When a home battery's lid is off for service, a cover over each row of eight cells must keep tools and fingers off the live busbars and the two end terminals, yet let a failing cell blow its gas out forward. With the row's centre as datum, it rests on seven 8 mm posts for 4.2 mm screws, 16 mm in front of the cells: at x = ±51 and ±153 mm on y = 48.5 mm, and at x = 0 and ±102 mm on y = -48.5 mm. The busbars lie within ±203.5 x ±68 mm; the terminals, with 14 mm washers, are at x = ±217.5, y = 48.5 mm and stay below the posts' tops; burst vents of 20 x 26 mm sit on y = 0 at 51 mm pitch, and rails stand at y = ±69 mm. Yearly need: 80,000.

Everything to be covered lies below one plane, so a flat sheet is enough. I choose flame-retardant polycarbonate, 1 mm thick: it insulates, and it is tough enough to take a dropped tool. A steel-rule die cuts the outline and all openings in one stroke.

The main field is 407 x 136 mm, which covers the busbars and leaves 1 mm to the rail on each side. Only one corner at each end has a terminal, so a tongue 39 mm wide runs out 25 mm there. It ends at x = 228.5 mm, 4 mm past the terminal's washer.

Eight windows of 24 x 30 mm lie over the vents, about 2 mm larger all round, so that the gas isn't held back under the sheet. The seven screw holes are 5 mm, which gives the 4.2 mm screws 0.4 mm of play each way. All outer corners are rounded to 4 mm.

The model, in FreeCAD:

```python
"""Tier guard. Keeps tools and fingers off the busbars, and with two tongues off the terminals; the cells vent through its windows."""

import FreeCAD as App
import Part
from FreeCAD import Vector

CELLS = 8
CELL_T = 50
POLE_PITCH = 97
SEPARATOR_T = 1
END_PAD_SET = 5
CELL_PITCH = CELL_T + SEPARATOR_T
CELL_X = [(k - (CELLS - 1) / 2) * CELL_PITCH for k in range(CELLS)]
ROW_L = CELLS * CELL_PITCH - SEPARATOR_T  # cells are graded so that a row is within 1 of this
END_T = 18
END_X = ROW_L / 2 + END_PAD_SET + END_T / 2
CARRIER_W = 136
VENT_WINDOW = (24, 30, 4)
GUARD_HOLE = 5
GUARD_T = 1


def round_corners(solid, radius):
    """The solid with its upright edges filleted."""
    return solid.makeFillet(radius, [e for e in solid.Edges if e.BoundBox.ZLength > GUARD_T / 2])


BUSBAR_AT = [((a + b) / 2, (1 if k % 2 else -1) * POLE_PITCH / 2) for k, (a, b) in enumerate(zip(CELL_X, CELL_X[1:]))]
PARTITION_AT = [(x, -y) for x, y in BUSBAR_AT]

side, tip, root = CARRIER_W / 2, END_X + END_T / 2 + 2, POLE_PITCH - CARRIER_W / 2
half = [(ROW_L / 2, -side), (ROW_L / 2, root), (tip, root), (tip, side)]
points = [Vector(x, y, 0) for x, y in half + [(-x, y) for x, y in half[::-1]]]
flat = Part.Face(Part.makePolygon(points + points[:1]))
part = round_corners(flat.extrude(Vector(0, 0, GUARD_T)), 4)

window_w, window_l, window_r = VENT_WINDOW
window = round_corners(Part.makeBox(window_w, window_l, GUARD_T, Vector(-window_w / 2, -window_l / 2, 0)), window_r)
openings = [window.translated(Vector(x, 0, 0)) for x in CELL_X]
openings += [Part.makeCylinder(GUARD_HOLE / 2, GUARD_T, Vector(x, y, 0)) for x, y in PARTITION_AT]

result = part.cut(openings)
Part.show(result)
```
